Design the cover of a carry box, through which the contents can be seen. Its handle lifts 55 N through it. Take the box's centre at table level as datum (x right, y back, z up). The tub's rim, 295 × 195 mm outside, tops out at z 139.5 and steps in 7.5 mm at the front for a 75 mm wide latch. Two tub hooks, 32 mm wide with 4.3 mm bores open downward, lie at x ±90, y 104, z 133 and pull down 13 N each; stops beside them hold the cover at 110°. The latch's two clips, 18 mm wide with 4.3 mm bores, centre on x ±27, y −98, z 144.5 and pull down 28 N. The handle turns on 6.5 mm pegs along y 0, z 175, reaching x ±76.7, with 0.8 mm teeth beyond x ±75.1. It is 9 mm thick and must fold back 57.5 mm, below the top. A loose tray's edge at z 133.8, left of x 42, needs holding down. Yearly: 100,000.

Clarified polypropylene random copolymer is clear enough to see through and tough enough for snapped pins. It is injection moulded with 1.8 mm sides. The handle bends the top, so outside the handle's recess that is 2.4 mm, (2.4/1.8)³ = 2.4 times as stiff.

The handle folds into a recess 11.7 mm deep. Each peg bears in 3 mm of wall, with room behind for its tooth, and two ribs spread the pull. The seats are round above, where the load acts, and open below, so the core forms them without slides. They do let water through.

Hinge and latch pins are 4 mm thick. The hinge pins lie on the parting line, between lugs whose tails meet the tub's stops. A middle rib props the latch pin.

The flange laps the rim by 6.5 mm, less where it is relieved for the hooks. Six thin ribs reach down inside the rim; the five over the tray let it lift by only about 2 mm.

CAD program (CadQuery, mm):

```python
"""Lid."""

from math import cos, radians, sin, sqrt, tan

import cadquery as cq

LENGTH, WIDTH, CORNER_R, END_BOW = 300, 200, 35, 2.5
BAY_X, BAY_DEPTH, BAY_SLANT, BAY_R = 38, 7.5, 75, (0.5, 5.2)  # the bay in the front that takes the latch
WALL, RIB, DRAFT, SHUT_OFF = 1.8, 1.3, 1, 3  # SHUT_OFF: the draft where steel shuts on steel
PIN_D = 4
PLAY = 0.3
RIM_Z = 139.5
LID_Z, TOP_Z = 133, 182
DOME_INSET, DOME_LEAN, SHOULDER_R = 2.4, 5, 27
CHANNEL_X, CHANNEL_R = 40.5, 1.5
RECESS_X, RECESS_Y, RECESS_DEPTH, RECESS_DRAFT, RECESS_R = 72, 63, 11.7, 2, 0.8
DISH_X, DISH_R = 20, 10
ISLAND_GAP = 5  # inside the handle: the room into which a leg springs when its peg is fitted
TOP_WALL, SOCKET_RIB_L = 2.4, 16
GUIDE_X, GUIDE_T, GUIDE_W, GUIDE_DROP = 35, 1, 3, 4  # ribs that reach down inside the tub's rim
HINGE_X, HINGE_Y, LID_OPEN = 90, WIDTH / 2 + 4, 110
HOOK_W = 32
HOOK_GAP = 0.8
LUG_W = 3.6
LUG_R = 3
LUG_H = 18
STOP_Y = 3.3
STOP_DROP = 7.2
RELIEF_H = 5
LUG_X = (HOOK_W + LUG_W) / 2 + HOOK_GAP
LATCH_Y, LATCH_Z = -98, 144.5
LATCH_W = 75
EAR_W, EAR_R = 3.5, 3.3
EAR_X = LATCH_W / 2 + 0.5
HANDLE_Z = TOP_Z - 7
HANDLE_T, HANDLE_H, HANDLE_R, FOOT_X, LEG_W, SPLAY = 9, 57.5, 12, 70, 13.5, 28
FINGER_W, CUSP_Z, SCALLOP = 18.5, 35.5, 3.5
PEG_D = 6.5
PEG_X = 75.1
TOOTH_H = 0.8
TOOTH_L = 1.6


def run(height, angle=DRAFT):
    """How far a face that leans by angle moves over height."""
    return height * tan(radians(angle))


def rounded(face, radius, chosen):
    """The face with its chosen corners filleted."""
    return face.fillet2D(radius, [v for v in face.Vertices() if chosen(v)])


def drafted(outline, depth, angle):
    """A solid that goes down from outline by depth, its walls leaning inward by angle."""
    foot = outline.offset2D(-run(depth, angle), "intersection")[0].translate(cq.Vector(0, 0, -depth))
    return cq.Workplane(obj=cq.Solid.makeLoft([outline, foot]))


def plan(inset, bay=None, half=BAY_X, slant=BAY_SLANT, radii=BAY_R):
    """The box's outline set in by inset, with the front bay set in by bay."""
    x, y = LENGTH / 2, WIDTH / 2
    end_r = (y - CORNER_R) ** 2 / (2 * END_BOW)
    side_y = y - inset
    corner_x = x - end_r + sqrt((end_r - inset) ** 2 - side_y**2)
    outline = cq.Workplane().moveTo(-corner_x, -side_y)
    if bay is not None:
        floor_x, floor_y = half + run(bay, slant / 2), BAY_DEPTH + bay - y
        lean = run(floor_y + y, 90 - slant) / (floor_y + y + 0.1)
        mouth_x = floor_x + lean * (floor_y + side_y)
        outline = (
            outline.lineTo(-mouth_x, -side_y)
            .lineTo(-floor_x, floor_y)
            .lineTo(floor_x, floor_y)
            .lineTo(mouth_x, -side_y)
        )
    outline = (
        outline.lineTo(corner_x, -side_y)
        .threePointArc((x - inset, 0), (corner_x, side_y))
        .lineTo(-corner_x, side_y)
        .threePointArc((inset - x, 0), (-corner_x, -side_y))
        .wire()
    )
    face = cq.Face.makeFromWires(outline.val())
    face = rounded(face, CORNER_R - inset, lambda v: abs(abs(v.X) - corner_x) < 1e-4)
    if bay is not None:
        face = rounded(face, radii[1] - bay, lambda v: abs(abs(v.X) - mouth_x) < 1e-4)
        face = rounded(face, radii[0] + bay, lambda v: abs(abs(v.X) - floor_x) < 1e-4)
    return face


def handle_outline(heel, x=FOOT_X, top=HANDLE_H, bend=0, gap=0, cusp_r=2.5):
    """The handle or its recess: heel below the pivot, x at it and top above it; the legs splay from bend, and gap lies under the scallops."""
    cusp = CUSP_Z - gap
    inner, knee = ((FOOT_X - LEG_W - gap - run(z, SPLAY), z) for z in (bend, cusp - 3))
    leg = [inner, (inner[0], -heel), (x, -heel), (x, bend), (x - run(top - bend, SPLAY), top)]
    # The arc that carries on from the leg's inner side to the first cusp
    arch = cq.Edge.makeTangentArc(
        cq.Vector(*knee), cq.Vector(*knee) - cq.Vector(*inner), cq.Vector(FINGER_W, cusp)
    ).positionAt(0.5)
    outline = (
        cq.Workplane()
        .moveTo(-knee[0], knee[1])
        .threePointArc((-arch.x, arch.y), (-FINGER_W, cusp))
        .threePointArc((-FINGER_W / 2, cusp + SCALLOP), (0, cusp))
        .threePointArc((FINGER_W / 2, cusp + SCALLOP), (FINGER_W, cusp))
        .threePointArc((arch.x, arch.y), knee)
        .polyline([*leg, *[(-px, py) for px, py in reversed(leg)]], includeCurrent=True)
        .close()
    )
    face = cq.Face.makeFromWires(outline.val())
    face = rounded(face, HANDLE_R, lambda v: abs(v.Y - top) < 0.1)
    face = rounded(face, cusp_r, lambda v: abs(v.Y - cusp) < 0.1)
    return rounded(face, 4, lambda v: abs(v.Y - bend) < 0.1)


def roof(t):
    """The height of the lid's top, t under its outer skin; the top is thicker than the sides."""
    return TOP_Z - t * TOP_WALL / WALL


def recess(t):
    """The hollow in the lid's top that the handle folds into, with its finger dish, grown by t."""
    outline = handle_outline(HANDLE_T / 2 + 0.4, RECESS_X, RECESS_Y, bend=7, gap=ISLAND_GAP, cusp_r=8)
    rim = rounded(outline, 1.5, lambda v: v.Y < -HANDLE_T / 2).outerWire()
    if t:
        rim = rim.offset2D(t)[0]
    hollow = (
        drafted(rim, RECESS_DEPTH + t, RECESS_DRAFT)
        .translate((0, 0, TOP_Z))
        .faces("<Z")
        .edges()
        .fillet(0.5 + t)
    )
    dish = (
        cq.Workplane(origin=(0, RECESS_Y - 2, TOP_Z + 1))
        .moveTo(DISH_X + t, 0)
        .ellipseArc(DISH_X + t, DISH_R + t, 0, 180)
        .close()
        .revolve(180, (0, 0, 0), (-1, 0, 0))
    )
    return hollow.union(dish)


def channel(t):
    """The channel that runs down the lid's front to the latch, grown by t; it fades out in the top."""
    foot, top = BAY_DEPTH + DOME_INSET + t - WIDTH / 2, roof(t) + 0.3
    knee, high = foot + run(top - RIM_Z, DOME_LEAN), TOP_Z + 10 - RIM_Z
    half = CHANNEL_X + t
    side = (
        cq.Workplane("YZ")
        .polyline([(-WIDTH / 2, RIM_Z), (foot, RIM_Z), (knee, top), (0, top), (0, RIM_Z + high), (-WIDTH / 2, RIM_Z + high)])
        .close()
        .extrude(2 * CHANNEL_X, both=True)
        .edges(cq.selectors.NearestToPointSelector((0, knee, top)))
        .fillet(SHOULDER_R - t)
    )
    front = (
        cq.Workplane("XZ", origin=(0, 0, RIM_Z))
        .polyline([(-half, 0), (half, 0), (half + run(high), high), (-half - run(high), high)])
        .close()
        .extrude(WIDTH)
    )
    return side.intersect(front).edges("%ELLIPSE").fillet(CHANNEL_R + t)


def lid_body(t):
    """The lid without its fittings, t under its outer skin."""
    flange = (
        cq.Workplane(obj=plan(t, t))
        .extrude(RIM_Z + WALL - t - LID_Z, taper=DRAFT)
        .translate((0, 0, LID_Z))
    )
    dome = (
        cq.Workplane(obj=plan(DOME_INSET + t))
        .extrude(roof(t) - RIM_Z, taper=DOME_LEAN)
        .translate((0, 0, RIM_Z))
        .faces(">Z")
        .edges()
        .fillet(SHOULDER_R - t)
    )
    groove = channel(t)
    body = dome.cut(groove)
    if t == 0:
        flange = flange.faces(">Z").edges().fillet(WALL)
        skins = [dome.val().Shells()[0], groove.val().Shells()[0]]

        def on_brink(edge):
            """Whether the edge is one where the channel breaks through the dome's skin."""
            middle = cq.Vertex.makeVertex(*edge.positionAt(0.5).toTuple())
            return middle.Z > RIM_Z + 1 and all(middle.distance(skin) < 0.005 for skin in skins)

        body = body.edges().filter(on_brink).fillet(CHANNEL_R)
    body = body.cut(recess(t))
    front = body.edges(cq.selectors.NearestToPointSelector((FOOT_X - LEG_W / 2, -HANDLE_T / 2 - t, roof(t))))
    dish = body.edges().filter(
        lambda e: e.geomType() != "LINE"
        and abs(e.Center().x) < DISH_X + t
        and e.Center().z > roof(t) - 0.5
        and e.Center().y > RECESS_Y
    )
    return body.newObject([*front.vals(), *dish.vals()]).fillet(RECESS_R + t / 3).union(flange)


def latch_ears():
    """The two ears on the lid's flange that carry the latch's pin."""
    drop = LID_Z - LATCH_Z
    side = (
        cq.Workplane("YZ", origin=(0, LATCH_Y, LATCH_Z))
        .moveTo(EAR_R, 0)
        .threePointArc((0, EAR_R), (-EAR_R, 0))
        .lineTo(run(drop) - EAR_R, drop)
        .lineTo(EAR_R - run(drop), drop)
        .close()
        .extrude(LATCH_W, both=True)
    )
    return (
        cq.Workplane(origin=(0, LATCH_Y, LID_Z))
        .rarray(2 * EAR_X + EAR_W, 1, 2, 1)
        .rect(EAR_W, 4 * EAR_R)
        .extrude(-2 * drop, taper=DRAFT / 2)
        .intersect(side)
    )


def hinge_pin():
    """The lid's half of a hinge, about its axis."""
    root = WIDTH / 2 - DOME_INSET - WALL - HINGE_Y
    swing = radians(LID_OPEN)
    tail_y = STOP_DROP * sin(swing) - STOP_Y * cos(swing)
    tail_z = -STOP_DROP * cos(swing) - STOP_Y * sin(swing)
    # A pin between two lugs that slope up the dome; their tails swing down against the tub's stops
    side = (
        cq.Workplane("YZ")
        .polyline([(tail_y, 0), (tail_y - 0.1, LUG_R - 1), (root, LUG_H), (root, 0)])
        .close()
        .extrude(HOOK_W, both=True)
        .edges(cq.selectors.NearestToPointSelector((0, tail_y - 0.1, LUG_R - 1)))
        .fillet(LUG_R - 1)
    )
    pin = (
        cq.Workplane()
        .rarray(2 * LUG_X, 1, 2, 1)
        .rect(LUG_W, HOOK_W)
        .extrude(LUG_H, taper=DRAFT)
        .intersect(side)
    )
    middle, end = ((-LUG_R * cos(a), -LUG_R * sin(a)) for a in (swing / 2, swing))
    for x in (-LUG_X, LUG_X):
        pin = pin.union(
            cq.Workplane("YZ", origin=(x, 0, 0))
            .moveTo(-LUG_R, 0)
            .threePointArc(middle, end)
            .lineTo(tail_y, tail_z)
            .lineTo(tail_y, 0)
            .close()
            .extrude(LUG_W / 2, both=True)
        )
    return pin.union(cq.Workplane("YZ").circle(PIN_D / 2).extrude(LUG_X, both=True))


def reliefs():
    """The gaps in the lid's flange that let the open lid's pins rise into the hooks."""
    return (
        cq.Workplane(origin=(0, WIDTH / 2 - WALL / 2, LID_Z))
        .rarray(2 * HINGE_X, 1, 2, 1)
        .rect(HOOK_W + 2 * HOOK_GAP - PLAY, WALL + 1)
        .extrude(RELIEF_H, taper=SHUT_OFF)
    )


def guide(gap):
    """A rib about the foot of the lid's inner wall: it backs the tub's rim across gap, and its end holds the tray down."""
    high = TOP_Z - RIM_Z
    foot, top = GUIDE_T / 2, GUIDE_T / 2 + run(high, DRAFT / 2)
    side = (
        cq.Workplane("YZ", origin=(0, gap, 0))
        .polyline([(-WALL, 0), (0, 0), (0.05, -GUIDE_DROP / 2), (GUIDE_W - 1, -GUIDE_DROP), (GUIDE_W, -GUIDE_DROP), (GUIDE_W + run(high), high), (-WALL, high)])
        .close()
        .extrude(WALL, both=True)
    )
    front = (
        cq.Workplane("XZ", origin=(0, 0, -GUIDE_DROP))
        .polyline([(-foot, 0), (foot, 0), (top, high), (-top, high)])
        .close()
        .extrude(4 * GUIDE_W, both=True)
    )
    return side.intersect(front)


def peg_slots():
    """The seats of the handle's pegs: round above, and open below for the mould's core, which shuts off on their slanted end."""
    crown_r, lean, deep = (PEG_D + PLAY) / 2, radians(SHUT_OFF), 2 * RECESS_DEPTH
    crown = (crown_r * cos(lean), crown_r * sin(lean))
    foot = (crown[0] + RECESS_DEPTH * sin(lean), crown[1] - RECESS_DEPTH * cos(lean))
    slot = (
        cq.Workplane("YZ", origin=(PEG_X + TOOTH_L, 0, HANDLE_Z))
        .moveTo(*crown)
        .threePointArc((0, crown_r), (-crown[0], crown[1]))
        .lineTo(-foot[0], foot[1])
        .lineTo(*foot)
        .close()
        .extrude(-PEG_D - TOOTH_L)
    )
    slanted = (
        cq.Workplane("XZ", origin=(0, 0, TOP_Z))
        .polyline([(RECESS_X - 1, 0), (RECESS_X - 1 - run(deep, SHUT_OFF), -deep), (PEG_X + PEG_D, -deep), (PEG_X + PEG_D, 0)])
        .close()
        .extrude(2 * PEG_D, both=True)
    )
    slot = slot.intersect(slanted).faces("<X").edges("not <Z").fillet(1)
    return slot.union(slot.mirror("YZ"))


def socket():
    """The collar round the seat of the right peg, and two ribs that spread its pull into the lid's top."""
    inside, deep = PEG_D + 2 * (TOOTH_H + PLAY), RECESS_DEPTH + WALL
    inner_y, outer_y = inside / 2, inside / 2 + RIB + PLAY / 2
    outline = (
        cq.Workplane(origin=(PEG_X - PLAY, 0, TOP_Z))
        .polyline([
            (-SOCKET_RIB_L, -outer_y),
            (SOCKET_RIB_L, -outer_y),
            (SOCKET_RIB_L, -inner_y),
            (0, -inner_y),
            (0, inner_y),
            (SOCKET_RIB_L, inner_y),
            (SOCKET_RIB_L, outer_y),
            (-SOCKET_RIB_L, outer_y),
        ])
        .close()
    )
    below = (
        cq.Workplane("XZ", origin=(PEG_X, 0, TOP_Z - deep))
        .polyline([(-SOCKET_RIB_L, -deep), (SOCKET_RIB_L, -deep), (SOCKET_RIB_L, deep)])
        .close()
        .extrude(inside, both=True)
    )
    return drafted(outline.val(), deep, DRAFT / 2).cut(below)


x, y = LENGTH / 2 - DOME_INSET - WALL, WIDTH / 2 - DOME_INSET - WALL
room = lid_body(WALL)
# Sockets for the handle's pegs
for angle in (0, 180):
    room = room.cut(socket().rotate((0, 0, 0), (0, 0, 1), angle))
# Guide ribs behind the latch, at the ends and at the back, where they need room to swing
for side in (-1, 1):
    room = (
        room.cut(guide(0.1).translate((side * GUIDE_X, BAY_DEPTH - y, RIM_Z)))
        .cut(guide(1.1).rotate((0, 0, 0), (0, 0, 1), side * 90).translate((side * x, 0, RIM_Z)))
        .cut(guide(1.1).rotate((0, 0, 0), (0, 0, 1), 180).translate((side * GUIDE_X, y, RIM_Z)))
    )

# Latch pin between two ears, propped in the middle by a rib, whose foot stops the latch from swinging inward
lid = lid_body(0).union(latch_ears())
sections = []
for z in (LID_Z, LATCH_Z):
    reach = BAY_DEPTH - y - LATCH_Y + PIN_D / 2 + run(LATCH_Z - z, SHUT_OFF)
    sections.append(
        cq.Workplane(origin=(0, BAY_DEPTH - y - reach / 2, z)).rect(WALL - run(z - LID_Z), reach).val()
    )
lid = lid.union(cq.Workplane(obj=cq.Solid.makeLoft(sections, True)))
lid = lid.union(
    cq.Workplane("YZ", origin=(0, LATCH_Y, LATCH_Z)).circle(PIN_D / 2).extrude(EAR_X + EAR_W / 2, both=True)
)
for hinge_x in (-HINGE_X, HINGE_X):
    lid = lid.union(hinge_pin().translate((hinge_x, HINGE_Y, LID_Z)))
lid = lid.cut(room).cut(reliefs()).cut(peg_slots())

result = lid
```
